Six small switches sit on a circuit board under a clear blue plastic panel, at 10.6 mm pitch, and each needs something for a fingertip to press. Heights are from the board's top. The switch body is 5.1 square and 1.2 high; its round stem is 2 mm thick, ends at 3.5 and travels 0.25 at 1.6 N.

The panel lies between 3.0 and 4.6, with 8.6 mm holes over the stems. The piece goes on by hand before the board is turned over and lowered onto the panel. It must not drop off its stem then, nor come out through the hole afterwards. It is for indoor use, 120,000 a year.

To stay in, the cap has a flange wider than its hole: 9.6 mm against 8.6, which still leaves 1 mm to the next cap. The flange's top lies 0.4 mm under the panel, and its underside is 0.6 mm above the switch body, more than the 0.25 mm travel. The head is 7.8 mm across, with about 0.4 mm play all round, and stands 0.9 mm above the panel, so it is still proud when pressed.

A socket 1.7 mm deep takes the stem. Its bore has 0.05 mm play, and three small ribs stand 0.1 mm into the stem to grip it; a plain tight bore would depend on both parts' tolerances.

White ABS moulds cleanly. The underside is hollowed round the socket, leaving walls of about 1 mm and a 1.3 mm top. The tool parts under the flange, where no finger meets the line, though it can be seen through the clear panel, and the top edge is rounded by 0.5 mm for the finger.

The model, in build123d:

```python
"""Button cap. z = 0 is the flange's underside, 1.8 mm above the board's top; BOARD_TOP, BED_Z and CAP_Z are heights from the ground."""

from build123d import *

CRUSH, CRUSH_R, BORE_PLAY = 0.1, 0.3, 0.05  # the ribs of a press fit stand so far into what they grip, in a bore with play
TYRE_D = 43
AXLE_Z = TYRE_D / 2
MOTOR_H = 10
BOARD_T = 1.6
BOARD_Z = AXLE_Z + MOTOR_H / 2
BOARD_TOP = BOARD_Z + BOARD_T
WALL = 1.6
BED_Z = 32.7
CAP_D = 7.8
CAP_FLANGE_D = 9.6
CAP_FLANGE_T = 0.8
CAP_H = 3.7
HEADROOM = 0.4  # between the panel, whose top is at BED_Z, and the flange under it
CAP_Z = BED_Z - WALL - HEADROOM - CAP_FLANGE_T
KEY_H = 3.5
KEY_STEM_D = 2


def crush_rib(length, grip=None, play=0):
    """A thin round rib along z, with its lead-in at z = 0; it flattens when the fit is pressed. Past a shorter grip it only guides, with so much play."""
    guide = CRUSH_R - CRUSH - play
    crest = [(CRUSH_R, grip), (guide, grip + 1), (guide, length)] if grip else [(CRUSH_R, length)]
    with BuildPart(mode=Mode.PRIVATE) as part:
        with BuildSketch(Plane.XZ):
            Polygon((0, 0), (0.1, 0), (CRUSH_R, 0.6), *crest, (0, length), align=None)
        revolve(axis=Axis.Z)
    return part.part


r, bore, stem = CAP_D / 2, KEY_STEM_D / 2 + BORE_PLAY, BOARD_TOP + KEY_H - CAP_Z
with BuildPart() as cap:
    with BuildSketch(Plane.XZ) as profile:
        Polygon((0, CAP_H), (0, stem), (bore, stem), (bore, 0.3), (KEY_STEM_D / 2 + 0.2, 0), (1.9, 0), (1.95, CAP_H - 1.3),  # socket for the stem
                (r - 1.05, CAP_H - 1.3), (r - 0.95, 0), (CAP_FLANGE_D / 2, 0), (CAP_FLANGE_D / 2 - 0.03, CAP_FLANGE_T), (r + 0.04, CAP_FLANGE_T), (r, CAP_H), align=None)
        fillet(profile.vertices().sort_by_distance((r, CAP_H))[0], 0.5)
        fillet([v for v in profile.vertices() if abs(v.Y - (CAP_H - 1.3)) < 0.01 and v.X > KEY_STEM_D / 2], 0.3)
    revolve(axis=Axis.Z)
    with PolarLocations(KEY_STEM_D / 2 - CRUSH + CRUSH_R, 3):
        add(Pos(0, 0, 0.3) * crush_rib(stem - 0.3))

result = cap.part
```
